Four beams run lengthwise along the corners of a floating equipment frame, join its two end frames and pass its weight to rubber mounts; that makes 6,000 a year. In the cross-section, with x outward and z up from the lower tip of the cross members' 45 degree mitres, these 25 mm high tubes stand on z = 0, the uprights' inner faces are at x = 23, and equipment fills everything inward and below (-18, -6); along the beam, the tubes lie from 339 to 379 mm from its middle, and the uprights' inner faces from 349 to 376. The mounts, 40 mm across with M8 threads 8 deep, bear at 45 degrees on the line x + z = 5, centred at (9.3, -4.3) and 328 mm each way from the middle, and each brings 100 N at rest and several times that in a drop.

Three faces at fixed angles, the same along the whole length, suit an extrusion. I use aluminium 6063-T6, sawn to 736 mm, drilled and powder coated.

One 3 mm leg lies under the cross members and another inside the uprights, both wide enough for rivets. Between them runs the inclined seat for the mounts. It continues upward as a wing against the tubes' mitred ends.

Behind the mounts the seat is 12.5 / √2 = 8.8 mm thick. A stock M8 x 16 screw then enters the mount by 7.2 mm and does not touch the bottom of its 8 mm thread.

The mounts sit 31 mm from the middle of the tubes. The bending at rest is therefore only 100 × 0.031 = 3.1 N·m, and the section has plenty in hand for drops.

The part in CadQuery (millimetres):

```python
"""Corner beam."""

from math import sqrt
import cadquery as cq

FRAME_X = 270
MITRE_X = 244
MITRE_Z = 184
ANGLE_T = 3
BEAM_L, BEAM_T, BEAM_LEGS, WING_L, WING_T, WING_BACK = 736, 3, (82, 66), 19, 5, 7.5  # section
CROSS_RIVET_X, CROSS_RIVET_Y, POST_RIVET_Y, POST_RIVET_Z = (195, 212), (361, 349), 358, (129, 145)
MOUNT_Y = 328
MOUNT_SHIFT = 52
MOUNT_SEAT = (MITRE_X + MITRE_Z + WING_T) / sqrt(2)

side = FRAME_X - ANGLE_T - MITRE_X


def beam_section():
    """From the mitre's tip: a leg under the cross member, a seat at 45 degrees for the isolators, a leg inside the upright."""
    return [
        (-BEAM_LEGS[0], 0),
        (-BEAM_LEGS[0], -BEAM_T),
        (BEAM_T - WING_BACK, -BEAM_T),
        (side - BEAM_T, BEAM_T - side - WING_BACK),
        (side - BEAM_T, -BEAM_LEGS[1]),
        (side, -BEAM_LEGS[1]),
        (side, WING_T - side),
        (WING_T / 2 - WING_L, WING_T / 2 + WING_L),
        (-WING_L, WING_L),
        (0, 0),
    ]


# every long edge is rounded except the mitre's tip, which runs through the origin
beam = (
    cq.Workplane("XZ", origin=(0, BEAM_L / 2, 0))
    .polyline(beam_section())
    .close()
    .extrude(BEAM_L)
    .edges("|Y")
    .filter(lambda e: e.Center().Length > 1)
    .fillet(0.8)
)

cross_rivets = (
    cq.Workplane("XY")
    .pushPoints([(x - MITRE_X, s * y) for x in CROSS_RIVET_X for y in CROSS_RIVET_Y for s in (-1, 1)])
    .circle(4.2 / 2)
    .extrude(6, both=True)
)

post_rivets = (
    cq.Workplane("YZ", origin=(side, 0, 0))
    .pushPoints([(s * POST_RIVET_Y, z - MITRE_Z) for z in POST_RIVET_Z for s in (-1, 1)])
    .circle(4.2 / 2)
    .extrude(6, both=True)
)

# isolator holes, square to the 45 degree seat
mount_x = (MOUNT_SEAT + MOUNT_SHIFT) / sqrt(2) - MITRE_X
mount_z = (MOUNT_SEAT - MOUNT_SHIFT) / sqrt(2) - MITRE_Z
mount_holes = (
    cq.Workplane(cq.Plane(origin=(mount_x, 0, mount_z), xDir=(0, 1, 0), normal=(1, 0, 1)))
    .pushPoints([(-MOUNT_Y, 0), (MOUNT_Y, 0)])
    .circle(9 / 2)
    .extrude(12, both=True)
)

result = beam.cut(cross_rivets).cut(post_rivets).cut(mount_holes)
```
